A servo housing, 40.8 x 20 mm at its open lower edge, needs closing from below. Take the centre of that seam as datum, with z pointing down.

The housing's inner side walls are at y ±8.8, and between its ribs they are free from x -8.0 to 3.0. Four screws at x ±18, y ±7.6 pull the cover up. They have 2 mm shanks and heads 3.8 across and 1.66 high, bearing at z 4.74, and the heads may stand proud.

A circuit board 15.4 wide has its lower face at z 3.3 and needs support near x ±13.5. Its solder legs reach z 4.0. At the -x end a soft grommet, 6.2 wide with a neck 3.8 high, must be pinched to 3.4 against the housing's edge. The underside may reach z 7. Dry indoor use, 200,000 a year.

The cover is a shallow tray 6 mm deep, injection moulded in nylon with 30% glass so that the screw heads don't creep in. The floor is 1.1 mm thick, which leaves 0.9 mm below the solder legs. Each head bears on a corner post that runs 4.74 mm up to the seam. Round the post a pad thickens the floor to 2.36 mm, so that the two join over a height of 1.1 mm above the head's seat. The heads end 0.4 mm proud.

Four ledges rise to z 3.3 and carry 0.8 mm of the board's edge on each side. Two lips enter the housing by 0.8 mm. They leave 0.1 mm to the side walls and about 0.2 mm to the ribs, so they locate the cover both ways.

The grommet's notch is open at the seam and 3.4 mm deep, so closing the cover does the pinching. All openings draw along z, with 0.6° of draft except in the head seats and the dimple, which are only 1.26 and 0.2 mm deep and have straight walls. A 1.7 mm bevel runs round the underside, and a dimple in its middle sinks the gate's scar.

CAD program (CadQuery, mm):

```python
"""Bottom cover. Shallow tray; the origin is the middle of the lower seam and +z points to its underside."""

from math import radians, tan
import cadquery as cq

LENGTH, WIDTH, CORNER_R = 40.8, 20, 1.2
COVER_H = 6
DRAFT = 0.6
SLOPE = tan(radians(DRAFT))
WALL = 1.2
ROOF = 1.1
LIP_T, LIP_H, LIP_PLAY = 0.85, 0.8, 0.1  # locating lips at the lower seam
EDGE_R = 0.6
SEAM = 0.1
BEVEL, INNER_BEVEL = 1.7, 1  # round the underside, and behind it
LEAD_IN = 0.3
SCREW_X, SCREW_Y = 18, 7.6
HEAD_H = 1.66
HEAD_PROUD = 0.4
CLEAR_D = 2.2
POST_R = 2.15
HEAD_SEAT_D, HEAD_PAD_R = 4.2, 3.1
DIMPLE_D, PIP_D, DIMPLE_DEPTH = 2, 1, 0.2
MESH_1 = (0.25, 9, 62)  # module, pinion, wheel
MESH_4 = (0.6, 11, 27)


def centres(mesh):
    module, pinion, wheel = mesh
    return module * (pinion + wheel) / 2


OUTPUT_X = -10.2
MIDDLE_X = OUTPUT_X + centres(MESH_4)
MOTOR_X = MIDDLE_X + centres(MESH_1)
ROOM = 0.2
RIB_T = 0.9
RIB_X = -8.5
LEDGE_X = 13.5
LEDGE_Y = 7
POCKET_WALL = 0.9
POCKET_END = 6
BOARD_T = 0.8
BOARD_DROP = 2.5
GROMMET_W = 6.2
GROMMET_H = 3.4
SCREWS = [(sx * SCREW_X, sy * SCREW_Y) for sx in (-1, 1) for sy in (-1, 1)]


def level(z):
    return cq.Workplane("XY", origin=(0, 0, z))


def case_section(inset):
    """The case's outline, drawn in by inset."""
    return (
        cq.Sketch()
        .rect(LENGTH - 2 * inset, WIDTH - 2 * inset)
        .vertices()
        .fillet(max(CORNER_R - inset, EDGE_R))
    )


def room_section(inset, post_r=POST_R, edge_r=EDGE_R):
    """The inside of the case, less its four corner posts."""
    post_corners = cq.selectors.BoxSelector((-SCREW_X, -SCREW_Y, -1), (SCREW_X, SCREW_Y, 1))
    return (
        cq.Sketch()
        .rect(LENGTH - 2 * inset, WIDTH - 2 * inset)
        .rarray(2 * (SCREW_X + post_r), 2 * (SCREW_Y + post_r), 2, 2)
        .rect(4 * post_r, 4 * post_r, mode="s")
        .reset()
        .vertices(-post_corners)
        .fillet(edge_r)
        .reset()
        .vertices(post_corners)
        .fillet(post_r)
    )


def ruled(lower, upper, z, height):
    """A straight-sided solid from one section up to another."""
    return level(z).placeSketch(lower, upper.moved(cq.Location((0, 0, height)))).loft(ruled=True)


def drafted_room(inset, z, height, post_r=POST_R):
    """The room, drawing in by the mould's draft as it rises."""
    lean = height * SLOPE
    return ruled(
        room_section(inset, post_r),
        room_section(inset + lean, post_r + lean, EDGE_R - lean),
        z,
        height,
    )


floor, seat = COVER_H - ROOF, COVER_H - HEAD_H + HEAD_PROUD
side = COVER_H - BEVEL
cover = (
    level(0)
    .placeSketch(case_section(0))
    .extrude(side, taper=DRAFT)
    .faces("<Z")
    .edges()
    .chamfer(SEAM)
)
cover = cover.union(ruled(case_section(side * SLOPE), case_section(side * SLOPE + BEVEL), side, BEVEL))

# Room under the board, with pads behind the screw heads
pad = seat - ROOF
cover = cover.cut(drafted_room(WALL, 0, pad))
inset = WALL + INNER_BEVEL - (floor - pad)
bevelled = level(pad).rect(LENGTH - 2 * inset, WIDTH - 2 * inset).extrude(floor - pad, taper=45)
cover = cover.cut(drafted_room(WALL + pad * SLOPE, pad, floor - pad, HEAD_PAD_R).intersect(bevelled))

# Ledges that carry the board
inner = WIDTH / 2 - WALL
ledges = (
    level(floor)
    .rarray(2 * LEDGE_X, LEDGE_Y + inner, 2, 2)
    .rect(RIB_T + 2 * floor * SLOPE, inner - LEDGE_Y + ROOM)
    .extrude(BOARD_DROP + BOARD_T - floor, taper=DRAFT)
)
cover = cover.union(ledges)

# Lips that enter the middle case between its ribs
start, end = RIB_X + RIB_T / 2 + ROOM, MOTOR_X - POCKET_END - POCKET_WALL - 2 * ROOM
face, root = inner - LIP_PLAY, inner - LIP_PLAY - LIP_T - (floor + LIP_H) * SLOPE
lip = (
    cq.Workplane("YZ", origin=(start, 0, 0))
    .polyline([
        (root, floor),
        (face - LIP_T, -LIP_H),
        (face - LEAD_IN, -LIP_H),
        (face, LEAD_IN - LIP_H),
        (face, 0),
        (inner + ROOM, 0),
        (inner + ROOM, floor),
    ])
    .close()
    .extrude(end - start)
)
cover = cover.union(lip).union(lip.mirror("XZ"))

# Grommet notch
lean = GROMMET_H * SLOPE
notch = (
    cq.Workplane("YZ", origin=(-LENGTH / 2, 0, 0))
    .polyline([
        (-GROMMET_W / 2 - lean, 0),
        (GROMMET_W / 2 + lean, 0),
        (GROMMET_W / 2, GROMMET_H),
        (-GROMMET_W / 2, GROMMET_H),
    ])
    .close()
    .extrude(2 * WALL)
)
cover = cover.cut(notch)

# Screw holes, and head seats that open to the corners
holes = level(0).pushPoints(SCREWS).circle(CLEAR_D / 2 + seat * SLOPE).extrude(seat, taper=DRAFT)
head_seats = (
    level(seat)
    .rarray(2 * SCREW_X + HEAD_SEAT_D, 2 * SCREW_Y + HEAD_SEAT_D, 2, 2)
    .rect(2 * HEAD_SEAT_D, 2 * HEAD_SEAT_D)
    .extrude(COVER_H - seat)
    .edges("|Z")
    .fillet(HEAD_SEAT_D / 2)
)
cover = cover.cut(holes).cut(head_seats)

# Gate dimple
dimple = level(COVER_H).circle(DIMPLE_D / 2).circle(PIP_D / 2).extrude(-DIMPLE_DEPTH)
cover = cover.cut(dimple)

result = cover
```
